Two of a toy quadcopter's four rotors turn anticlockwise, seen from above, and need this propeller, 400,000 a year. Each must lift about 40 g at 5,250 rpm on 4.4 mN m, and survive 11 mN m when blocked. It sits on a driver with a hexagon 3.18 mm across flats at its top face, widening to 3.29 mm at 5.2 mm below, and is held by a 1.7 x 5 mm thread-forming screw with a 3.2 mm head. A motor cap, 4.3 mm below the driver's top face, lies between 9 and 17.5 mm from the axis, and a guard's rim begins at 76 mm. It will hit furniture and fingers.

Blades that strike furniture should bend rather than snap, so I mould them in PP.

- **Diameter.** 133 mm uses most of the room and leaves about 10 mm to the guard. The tip runs at 550 rad/s x 0.0665 m = 37 m/s, and the pull at the root stays under 0.5 x 900 x 37² = 0.6 MPa.
- **Blades.** The setting falls from about 21° near the hub to 12° at the tip, because the tip moves faster through the same inflow. The chord is about 18.5 mm near the hub and 10 mm at the tip. The edges are 0.7 to 0.8 mm thick, blunt enough for fingers and easy to fill.
- **Hub.** A tapered hexagonal socket, 5 mm deep, carries the torque, so the screw only clamps a 1 mm web. The screw's head sinks into a recess.
- **Clearance.** The hub lifts the blades' low trailing edges about 1.5 mm clear of the motor cap.

The part in CadQuery (millimetres):

```python
"""Propeller A. Anticlockwise, seen from above. z = 0 at the top of the hub, 3.4 mm above the driver's top face."""

import math
import cadquery as cq

DRAFT = 0.6
SLIP = 0.2
GEAR_Z = -10.4
SHAFT_L = 24.2
KNURL_L = 3.5
BORE_FLOOR = 0.8
HEX_AF = 3.2
DRIVER_L = 9
PROP_SCREW_D = 1.7
SHAFT_Z = GEAR_Z + BORE_FLOOR
DRIVER_Z = SHAFT_Z + SHAFT_L - KNURL_L
DRIVER_TOP = DRIVER_Z + DRIVER_L
HUB_TOP, HUB_D, RECESS_D, HUB_WEB, HUB_SOCKET = 23.5, 6.2, 4.3, 1, 5
PROP_R, TIP_ROUND = 66.5, 3.4
BLADE_PLAN = ((0, -6.5), (5.5, -7), (11.8, -11.7), (PROP_R, -6.2), (PROP_R, 3.6), (12, 5.9))
BLADE_ANGLE, BLADE_CAMBER, BLADE_T, EDGE_T = (24, 12), (0.014, 0.026), (1.4, 0.8), 0.7  # at the hub and at the tip
BLADE_BLEND, BLADE_STEP = 6.5, 4  # how far out the hub runs into the blade; between sections


def peg(d, start, end, draft=DRAFT):
    """A boss or core pin along z: d across at start, growing toward end by its draft."""
    length = abs(end - start)
    return cq.Solid.makeCone(
        d / 2,
        d / 2 + length * math.tan(math.radians(draft)),
        length,
        cq.Vector(0, 0, start),
        cq.Vector(0, 0, math.copysign(1, end - start)),
    )


def rod(d, start, end):
    return cq.Solid.makeCylinder(d / 2, abs(end - start), cq.Vector(0, 0, min(start, end)))


def blade_lines():
    """At each station from tip to tip: three points across the back, a little wider than the blade, and the thickness at each."""
    lines, last = [], math.ceil(PROP_R / BLADE_STEP) * BLADE_STEP
    for x in range(-last, last + 1, BLADE_STEP):
        out, blend = abs(x) / PROP_R, math.tanh(x / BLADE_BLEND)
        angle = (BLADE_ANGLE[0] + (BLADE_ANGLE[1] - BLADE_ANGLE[0]) * out) * blend
        camber = BLADE_CAMBER[0] + (BLADE_CAMBER[1] - BLADE_CAMBER[0]) * out ** 2
        middle, half = (2.2 * out - 3.4) * blend, 10.4 - 4.2 * out ** 1.5
        slope = math.tan(math.radians(angle)) + 2 * camber * middle
        thick = BLADE_T[1] + (BLADE_T[0] - BLADE_T[1]) / (1 + (x / 20) ** 2)
        lines.append(([cq.Vector(x, y, slope * y - camber * y * y) for y in (middle - half, middle, middle + half)], (EDGE_T, thick, EDGE_T)))
    return lines


def arch(points):
    return cq.Edge.makeSpline(points, parameters=[0, 0.5, 1])


sections = []
for back, thick in blade_lines():
    face = [p - cq.Vector(0, 0, t) for p, t in zip(back, thick)]
    sections.append(
        cq.Wire.assembleEdges(
            [arch(back), cq.Edge.makeLine(back[-1], face[-1]), arch(face[::-1]), cq.Edge.makeLine(face[0], back[0])]
        )
    )
seat = DRIVER_TOP - HUB_TOP

plan = (
    cq.Sketch()
    .polygon([*BLADE_PLAN, *((-x, -y) for x, y in BLADE_PLAN), BLADE_PLAN[0]])
    .vertices(">X or <X")
    .fillet(TIP_ROUND)
    .reset()
    .vertices(
        cq.selectors.BoxSelector((5, -13, -1), (13, 0, 1))
        + cq.selectors.BoxSelector((-13, 0, -1), (-5, 13, 1))
    )
    .fillet(2)
    .reset()
)
outline = cq.Workplane("XY").placeSketch(plan).extrude(10, both=True)

# the hexagon carries the torque
socket = (
    cq.Workplane(cq.Plane(origin=(0, 0, seat), xDir=(1, 0, 0), normal=(0, 0, -1)))
    .polygon(6, (HEX_AF + 0.04) / math.cos(math.radians(30)))
    .extrude(HUB_SOCKET, taper=-DRAFT)
)

result = (
    cq.Workplane(obj=cq.Solid.makeLoft(sections))
    .intersect(outline)
    .union(cq.Workplane(obj=peg(HUB_D, seat - HUB_SOCKET, -0.85)))
    .cut(cq.Workplane(obj=rod(RECESS_D, seat + HUB_WEB, 2)))
    .cut(cq.Workplane(obj=rod(PROP_SCREW_D + SLIP, seat, 0)))
    .cut(socket)
    .cut(cq.Workplane(obj=peg(HEX_AF, seat - HUB_SOCKET + 0.5, seat - HUB_SOCKET - 0.1, 45)))
)
```
